Back half of a toy robot's torso; 10,000 a year, lacquered before forming, indoor use. Datum: middle of the torso's underside, on the seam plane.
- Front shell: its edge is 45 mm wide and 58 high, with 7.2 mm shoulder chamfers. It has three loops a side, at heights 9 and 33 and mid-chamfer. Each is 2 mm deep and passes a strip 5 wide; the gap under it is 0.29.
- Shoulder rod: 1.5 mm, in the seam at height 46.5. A 4 mm washer presses on each side with 6.5 N.
- Head: rests on top. Its 0.25 mm floor has a slot of 6.2 × 0.6, 2.5 behind the seam.
- Legs: pass through the underside, to 19 mm each side and 12 behind, with 4.4 mm corner chamfers.
- Motor plates: 0.5 thick, at 7.25 each side. Each grips the underside in a 0.26 mm gap, with a tab 2.2 wide, 13.7 behind. The motor reaches 17.6 behind.

The shell has to close over a motor and lock to loops without heat, because the lacquer is already on. I draw it from 0.25 mm tinplate, which fits both the loops' 0.29 mm gap and the plates' 0.26 mm one.

- Depth is 18.5 mm. The inner face then clears the motor by 0.65 mm.
- Six tabs, 5 mm wide, pass under the loops and fold back 4 mm over them. The skin swells by 0.27 mm at each, so that the tab runs straight under its loop.
- One 6 mm tab stands up from the top, goes through the head's slot and folds over its floor.
- The underside is cut 0.15 mm clear of the legs. Two slits, 0.7 mm wide with flared mouths, let the plates' tabs slide in from the seam.
- A half-round notch at each side makes half of a 1.7 mm hole for the rod.
- Sloping faces lead from the sides to a flat back 30.6 mm wide, and edges are rounded by 2.2 mm.

The part in CadQuery (millimetres):

```python
"""Rear shell."""

from math import radians, tan
import cadquery as cq

TIN = 0.25  # shells, legs and feet: tinned DC01
TAB_PLAY = 0.4  # along each slot and notch that takes a tab
LEG_X = 14.5  # each leg's and foot's middle
LEG_W = 9
LEG_D = 24
LEG_CHAMFER = 4.4
TORSO_Z, TORSO_W, TORSO_H, TORSO_D = 51.5, 45, 58, 37
SIDE_D = 26  # the flat of each side
SHOULDER_CHAMFER = 7.2
FACE_W, FACE_H, FACE_CHAMFER = 30.6, 50.8, 3.5  # the flat of chest and back
TORSO_R = 2.2
SEAM_TAB_Z, SEAM_TAB_W, SEAM_TAB_L = (60.5, 84.5), 5, 4
LOOP_W = 2
SEAM_PLAY = 0.02
NECK_TAB_Y = 2.5
NECK_TAB_W = 6
NECK_TAB_L = 2.2
NECK_RELIEF = 0.5
FLOOR_PLAY, FLOOR_SLIT, SLIT_LEAD = 0.15, 0.7, 0.6  # round the legs, and for the motor plates' tabs
SHOULDER_Z = 98
SEAT_BORE = 1.7
PLATE_T = 0.5
PLATE_IN = 7
FLOOR_TAB_Y = 13.7
FLOOR_TAB_W = 2.2


def faceted(rings):
    """A solid with flat faces between successive rings of corners."""
    outlines = [rings[0], rings[-1]]
    for a, b in zip(rings, rings[1:]):
        outlines += [[a[i - 1], a[i], b[i], b[i - 1]] for i in range(len(a))]
    faces = [cq.Face.makeFromWires(cq.Wire.makePolygon([cq.Vector(*p) for p in points], close=True))
             for points in outlines]
    return cq.Solid.makeSolid(cq.Shell.makeShell(faces)).clean()


def swell(rings, radius):
    """A pressed form: the faceted core through the points, rounded all over by the radius."""
    hollow = faceted(rings).shell([], radius)
    skin = max(hollow.Shells(), key=lambda s: s.Area())
    return cq.Workplane(obj=cq.Solid.makeSolid(skin))


def seam_places():
    """Each seam tab's plane: x along the seam, y toward the chest, z out of the skin."""
    places = []
    for s in (-1, 1):
        spots = [((s * TORSO_W / 2, 0, z - TORSO_Z), (s, 0, 0)) for z in SEAM_TAB_Z]
        spots.append(((s * (TORSO_W - SHOULDER_CHAMFER) / 2, 0, TORSO_H - SHOULDER_CHAMFER / 2), (s, 0, 1)))
        places += [cq.Plane(at, cq.Vector(0, 1, 0).cross(cq.Vector(out)), out) for at, out in spots]
    return places


def torso_form(wall):
    """The torso's skin, a wall further in, with the swellings that the rear shell has at the seam."""
    lean = TORSO_R * tan(radians(22.5))
    x, z, facet = TORSO_W / 2 - TORSO_R, TORSO_H - TORSO_R, TORSO_R * 0.3
    rim = [(x, TORSO_R), (x, TORSO_H - SHOULDER_CHAMFER - lean), (TORSO_W / 2 - SHOULDER_CHAMFER - lean, z)]
    x, z = FACE_W / 2 - facet, FACE_H - facet
    face = [(x, TORSO_R), (x, z - FACE_CHAMFER), (x - FACE_CHAMFER, z)]
    rim_y, face_y = SIDE_D / 2 - facet, TORSO_D / 2 - TORSO_R
    rows = ((face, -face_y), (rim, -rim_y), (rim, rim_y), (face, face_y))
    form = swell([[(x, y, z) for x, z in row] + [(-x, y, z) for x, z in row[::-1]] for row, y in rows],
                 TORSO_R - wall)

    rise = TIN + SEAM_PLAY - wall
    top = SEAM_TAB_W / 2 + 0.3 - wall / 2
    end = -1 + wall / 2
    ramp = (rise + wall + 0.5) * 1.5
    pad = faceted([[(top + run, end - run, z), (top + run, SIDE_D / 3, z),
                    (-top - run, SIDE_D / 3, z), (-top - run, end - run, z)]
                   for run, z in ((0, rise), (ramp, -wall - 0.5))])
    for place in seam_places():
        form = form.union(cq.Workplane(obj=pad.moved(place.location)))
    return form


def neck_tab():
    """It stands up from the shell's top, passes the head's floor, and is folded back over it through the open cup."""
    inner = TIN / 2
    outer = inner + TIN
    return (
        cq.Workplane("YZ", origin=(0, -(NECK_TAB_Y + TIN + 0.1), TORSO_H - TIN / 2))
        .moveTo(0, -TIN / 2)
        .hLine(0.1)
        .tangentArcPoint((outer, outer))
        .vLine(0.01)
        .tangentArcPoint((-outer, outer))
        .hLine(-NECK_TAB_L)
        .vLine(-TIN)
        .hLine(NECK_TAB_L)
        .tangentArcPoint((inner, -inner))
        .vLine(-0.01)
        .tangentArcPoint((-inner, -inner))
        .hLine(-0.1)
        .close()
        .extrude(NECK_TAB_W / 2, both=True)
        .faces("<Y").edges("|Z").fillet(1.2)
    )


def seam_tab(place):
    """It passes under a loop and is folded back over it."""
    inner = TIN / 2 + SEAM_PLAY
    outer = inner + TIN
    root = place.origin + place.zDir * (SEAM_PLAY + TIN / 2)
    return (
        cq.Workplane(cq.Plane(root, place.yDir, place.xDir))
        .moveTo(0, -TIN / 2)
        .hLine(LOOP_W)
        .threePointArc((LOOP_W + outer, outer - TIN / 2), (LOOP_W, 2 * outer - TIN / 2))
        .hLine(-SEAM_TAB_L)
        .vLine(-TIN)
        .hLine(SEAM_TAB_L)
        .threePointArc((LOOP_W + inner, inner + TIN / 2), (LOOP_W, TIN / 2))
        .hLine(-LOOP_W)
        .close()
        .extrude(SEAM_TAB_W / 2, both=True)
        .faces("<Y").edges(cq.selectors.ParallelDirSelector(place.zDir)).fillet(2)
    )


def floor_opening():
    """It hugs both legs. Four slits with flared mouths pass the motor plates' tabs, which are then folded under the floor."""
    x, y, mid, slit = LEG_X + LEG_W / 2 + FLOOR_PLAY, LEG_D / 2 + FLOOR_PLAY, PLATE_IN + PLATE_T / 2, FLOOR_SLIT / 2
    end = FLOOR_TAB_Y + (FLOOR_TAB_W + TAB_PLAY) / 2
    quarter = [(x, y - LEG_CHAMFER), (x - LEG_CHAMFER, y), (mid + slit, y), (mid + slit, end), (mid - slit, end), (mid - slit, y)]
    half = quarter + [(-u, v) for u, v in quarter[::-1]]
    return (
        cq.Workplane("XY")
        .polyline(half + [(-u, -v) for u, v in half])
        .close()
        .extrude(1, both=True)
        # leg corners
        .edges("|Z").filter(lambda e: abs(e.Center().x) > mid + 2).fillet(0.5)
        # slit ends
        .edges("|Z").filter(lambda e: abs(e.Center().y) > end - 0.1).fillet(0.2)
        # slit mouths
        .edges("|Z").filter(lambda e: abs(e.Center().x) < mid + 2 and abs(e.Center().y) < y + 0.1
                            and abs(e.Center().y) > y - 0.1).fillet(SLIT_LEAD)
    )


rear = cq.Workplane("XY").box(2 * TORSO_W, TORSO_D, 3 * TORSO_H).translate((0, -TORSO_D / 2, 0))
seat_bore = (
    cq.Workplane("YZ", origin=(0, 0, SHOULDER_Z - TORSO_Z))
    .circle(SEAT_BORE / 2)
    .extrude(TORSO_W, both=True)
)
neck_notch = (
    cq.Workplane("XY", origin=(0, 0, TORSO_H))
    .box(NECK_TAB_W + 2 * NECK_RELIEF, 2 * (NECK_TAB_Y + TIN + 0.1), 2)
)

shell = (
    torso_form(0)
    .cut(torso_form(TIN))
    .intersect(rear)
    .cut(seat_bore)
    .cut(neck_notch)
    .union(neck_tab())
    .cut(floor_opening())
)
for place in seam_places():
    shell = shell.union(seam_tab(place))

result = shell
```
